- Keeps a belt pulley on the end of its shaft, outside on a tracked robot, in mud and water.
- Shaft: 25 mm across, with a central M8 thread. It ends 0.5 mm inside the pulley hub's outer face.
- Hub: aluminium, flat face 48 mm across, bore 25 mm. Its keyway holds an 8 x 7 key, whose top is 15.5 mm from the axis.
- Bolt: M8 x 16 with a hexagon head 13 mm across; the shaft's thread is 16 mm deep.
- Sideways push from the belt in a skidding turn: up to 500 N.
- The bolt comes out at every pulley change.
- Quantity: two a year.

An ordinary M8 washer would fall into the 25 mm bore, so this one is turned from bar: 32 mm outside, 8.4 mm bore, 3 mm thick. It laps the hub by 3.5 mm and reaches just past the top of the key, which therefore can't work its way out.

Between the bolt's head and the hub the washer bends like a dish. With 500 N on it, the stress at the bore is about 70 MPa, and 303 yields at roughly 240. Full M8 tightening would be far too much: the washer would dish until it met the shaft's end. The bolt is therefore set lightly and held with thread locker.

With 3 mm under its head, the 16 mm bolt still enters the shaft by more than 12 mm. Stainless needs no coat that a spanner could chip, and the edges have 0.3 mm chamfers.

The part in CadQuery (millimetres):

```python
"""Drive washer."""

import cadquery as cq

WASHER_T = 3

bore = 8.4
outside = 32
length = WASHER_T

result = (
    cq.Workplane("XY")
    .circle(outside / 2)
    .circle(bore / 2)
    .extrude(length)
    .faces("<Z or >Z")
    .edges()
    .chamfer(0.3)
)
```
